The cap closes the outer end of a pedal's barrel and holds the outermost ball bearing in place.

- Datum: the bearing's outer side face, with positions outward along the axis.
- Bearing: outer ring from 10.4 to 13 mm in diameter. Only this ring may be touched, because the inner one turns with the spindle.
- Barrel: 13.25 mm bore, tapped M14 x 0.75 from 0.5 mm out to its end face at 5.7 mm. Nothing may stand out beyond that face.
- Inside: a spindle nut, 9.3 mm over its corners and 2.5 mm thick; the spindle's tip reaches 3.1 mm. Both turn against the cap.
- When the foot pushes toward the crank, the cap passes that push to the bearing.
- Mud, water and knocks from stones. It comes off with a simple hand tool for bearing service.
- Number needed: 40,000 a year.

Aluminium 6061-T6 is light and strong enough for a fine thread this wide. The cap is turned from bar, slotted and black anodised.

A hollow nose, 12.8 mm outside and 10.5 mm inside, presses on the outer ring alone. Behind it the M14 x 0.75 thread takes up the last 3.6 mm. The cap is 5.7 mm long, so it tightens on the bearing with its face flush with the barrel.

The 10.5 mm bore clears the nut's corners by 0.6 mm all round. It is 3.7 mm deep, which leaves 0.6 mm beyond the spindle's tip. The floor is 2 mm thick. A slot across it, 1.5 mm wide and 1.1 mm deep, takes a flat blade and leaves 0.9 mm of metal, so the cap stays closed against water.

The model, in CadQuery:

```python
"""End cap. Its nose, at z = 0, clamps the outboard bearing's outer ring."""

import cadquery as cq

OUTER_FACE = 26.5
CHAMFER = 0.4
OUTER_W = 4
OUTER_AT = 12.8
OUTER_END = OUTER_AT + 2 * OUTER_W
CAP_THREAD = 14
CAP_THREAD_L = 3.6
CAP_LEAD = 0.6
CAP_NOSE_D, CAP_BORE, CAP_FLOOR, SLOT_W, SLOT_DEPTH = 12.8, 10.5, 2, 1.5, 1.1
CAP_L = OUTER_FACE - OUTER_END


def half_section(*corners):
    """Of a solid round piece, from its corners as (diameter, z)."""
    points = [(0, corners[0][1]), *[(d / 2, z) for d, z in corners], (0, corners[-1][1])]
    return cq.Workplane("XZ").polyline(points).close()


start = CAP_L - CAP_THREAD_L
cap = (
    half_section(
        (CAP_NOSE_D, 0),
        (CAP_NOSE_D, start),
        (CAP_THREAD, start + CAP_LEAD),
        (CAP_THREAD, CAP_L - CHAMFER),
        (CAP_THREAD - 2 * CHAMFER, CAP_L),
    )
    .revolve(360, (0, 0, 0), (0, 1, 0))
    .faces("<Z").workplane(origin=(0, 0, 0))
    .hole(CAP_BORE, CAP_L - CAP_FLOOR)
    .faces(">Z").workplane(origin=(0, 0, CAP_L))
    .rect(2 * CAP_THREAD, SLOT_W)
    .cutBlind(-SLOT_DEPTH)
)

result = cap
```
